At each corner of a drone's welded aluminium cage, one lug above and one below each hold a short vertical hinge pin of a folding arm; from the pin's axis, the 50 mm corner post that the lug closes off stands at (-37, -40) mm, and two stop pins that end the arm's swing stand at (104, -37) and (-16, 109). All three pins screw in with M14 × 1.5 threads, and the hinge pin's tab washer has a nose for a 5 mm hole at (-12, 0). In flight the hinge pin pulls sideways with 1 kN, a hand push at the arm's tip loads a stop pin with 880 N at up to 64 mm from the lug's face, and 160 lugs a year must fit both levels and all corners.

One flat outline serves every corner, because the lug can be turned over. I laser-cut it from 16 mm plate of 6061, which welds to the post, then tumble it and tap the three M14 × 1.5 holes right through.

The outline is a round of 26 mm radius at the hinge, a wider one of 29 mm that caps the post with a 4 mm ledge for the weld, and two tapering prongs that end in 15 mm rounds. Fillets of 10 mm ease the inner corners.

The stop pins set the thickness. 880 N at 64 + 8 mm from the plate's middle twists a prong with 63 N·m, which makes about 34 MPa of shear in a 30 × 16 section. Plate of 8 mm would see about 110 MPa and give half the thread. The 5 mm hole for the washer's nose is drilled through.

CAD program (build123d, mm):

```python
"""Hinge lug. Caps a corner post and carries the arm's hinge pin, which is at the origin; its two prongs carry the arm's stops."""

import math
from typing import NamedTuple
from build123d import *

def sin(angle):
    return math.sin(math.radians(angle))


def cos(angle):
    return math.cos(math.radians(angle))


class Tube(NamedTuple):
    d: float
    wall: float
    square: bool = False


Z = Vector(0, 0, 1)
DOWN = (Align.CENTER, Align.CENTER, Align.MAX)
POST = Tube(50, 2)
ARM_CHORD = Tube(24, 2)
CAGE_X = 375
CAGE_Y = 390
HINGE_X = 412
HINGE_Y = 430
ARM_ANGLE = 12
FOLD_IN, FOLD_OUT = -20, 75
LUG_T = 16
LUG_R = 26
STOP_R = 110
STOP_LUG_R = 15
PIN_THREAD = 14
BUFFER_D = 20
NOSE_R = 12
NOSE_HOLE = 5
STOP_SPREAD = math.degrees(math.asin((ARM_CHORD.d + BUFFER_D) / 2 / STOP_R))
ARM_STOPS = [(STOP_R * cos(a), STOP_R * sin(a)) for a in (ARM_ANGLE + FOLD_IN - STOP_SPREAD, ARM_ANGLE + FOLD_OUT + STOP_SPREAD)]


def frame(origin, z=Z, x=None):
    """A place with its z axis, and its x axis if that matters."""
    return Location(Plane(origin, x_dir=x, z_dir=z))


def belt_round(circles, plane=Plane.XY):
    """The outline that a belt takes round circles (x, y, radius), which are listed anticlockwise."""
    spans = []
    for (x0, y0, r0), (x1, y1, r1) in zip(circles, circles[1:] + circles[:1]):
        normal = math.degrees(math.atan2(y1 - y0, x1 - x0) - math.acos((r0 - r1) / math.hypot(x1 - x0, y1 - y0)))
        spans.append((normal, (x0 + r0 * cos(normal), y0 + r0 * sin(normal)), (x1 + r1 * cos(normal), y1 + r1 * sin(normal))))
    with BuildSketch(plane) as outline:
        with BuildLine():
            for (x, y, r), (before, _, arrive), (after, leave, reach) in zip(circles, spans[-1:] + spans, spans):
                if r:
                    middle = before + (after - before) % 360 / 2
                    ThreePointArc(arrive, (x + r * cos(middle), y + r * sin(middle)), leave)
                Line(leave, reach)
        make_face()
    return outline.sketch


def drill(places, d, depth):
    """Holes that go down from each place."""
    with Locations(*places):
        Cylinder(d / 2, depth, align=DOWN, mode=Mode.SUBTRACT)


def on(z, points, up=True):
    return [frame((x, y, z), Z if up else -Z) for x, y in points]


with BuildPart() as part:
    for end in [(CAGE_X - HINGE_X, CAGE_Y - HINGE_Y, POST.d / 2 + 4), *[(x, y, STOP_LUG_R) for x, y in ARM_STOPS]]:
        extrude(belt_round([(0, 0, LUG_R), end]), amount=LUG_T)
    fillet([edge for edge in part.edges().filter_by(Axis.Z) if LUG_R + 0.01 < math.hypot(edge.center().X, edge.center().Y) < 1.5 * LUG_R], 10)
    drill(on(LUG_T, [(0, 0), *ARM_STOPS]), PIN_THREAD, LUG_T)
    drill(on(LUG_T, [(-NOSE_R, 0)]), NOSE_HOLE, LUG_T)

result = part.part
```
